A vibrating feeder gets its power and data through one round connector. The connector needs a panel on the outside of the feeder's housing. Measure from the lower edge of the housing's long wall, at mid-length; x runs forward.

- The wall is 280 long and 50 high. Above it a tray moves, so nothing may stand higher than the wall.
- The wall has M4 nuts at x -35, 51 and 105, all 30 up.
- The M12 socket sits at x -74, 36 up. The wall has a 13 mm hole there. Its barrel stands 9 out from the panel, and a plug 15 across screws onto it.
- Small parts sometimes fall from the tray and should not land on the socket.
- Indoor use. Quantity 150 a year.

The socket needs a firm seat and a roof. One folded strip of 2 mm 5052 aluminium gives both.

The strip is 225 mm long, so it spans the socket and all three screws, and 27 mm high. Its upper edge is 49.5 mm up, just under the top of the wall. There it folds outward into a lip that reaches 10 mm from the wall. The lip covers nearly all of the socket's barrel and stiffens the strip. Its underside is 4 mm above the plug, so the plug still turns.

The socket's 12.3 mm hole comes within 3.4 mm of the bend. Cut beforehand it could be pulled oval, so the holes beside the fold are drilled afterwards. The panel also has two more round holes, 10 and 13 mm, and a small tab on its lower edge. It is anodised.

The part in CadQuery (millimetres):

```python
"""Feeder panel. Its back lies on y = 0, against the wall, and its lip stands out toward +y; z = 0 is the socket's height, 36 above the wall's lower edge."""

import cadquery as cq

CLEAR = {3: 3.4, 4: 4.5, 5: 5.5, 6: 6.6, 8: 9}
SHEET = 2
SOCKET_HOLE = 12.3
PANEL = (225, 27)
PANEL_SOCKET = -74
PANEL_SCREWS = [(-35, -6), (51, -6), (105, -6)]
PANEL_PORTS, PANEL_LIP, PANEL_TAB = [(7, 2, 10), (76, 0, 13)], 10, (-60, 26, 5)

half, high, (tab_x, tab_wide, tab_deep) = PANEL[0] / 2, PANEL[1] / 2, PANEL_TAB

# folded sheet, bent at an inner radius of one thickness
panel = (
    cq.Workplane("YZ", origin=(-half, 0, 0))
    .moveTo(0, -high)
    .lineTo(SHEET, -high)
    .lineTo(SHEET, high - 2 * SHEET)
    .tangentArcPoint((SHEET, SHEET))
    .lineTo(PANEL_LIP, high - SHEET)
    .lineTo(PANEL_LIP, high)
    .lineTo(2 * SHEET, high)
    .tangentArcPoint((-2 * SHEET, -2 * SHEET))
    .close()
    .extrude(PANEL[0])
)

tab = (
    cq.Workplane("XZ")
    .center(tab_x, -high)
    .rect(tab_wide, 2 * tab_deep)
    .extrude(-SHEET)
    .edges("|Y")
    .fillet(1.5)
)
panel = panel.union(tab)

# screw, socket and port holes
holes = cq.Workplane("XZ").pushPoints(PANEL_SCREWS).circle(CLEAR[4] / 2).extrude(-SHEET)
panel = panel.cut(holes)
panel = panel.cut(cq.Workplane("XZ").moveTo(PANEL_SOCKET, 0).circle(SOCKET_HOLE / 2).extrude(-SHEET))
for x, z, d in PANEL_PORTS:
    panel = panel.cut(cq.Workplane("XZ").moveTo(x, z).circle(d / 2).extrude(-SHEET))

result = panel
```
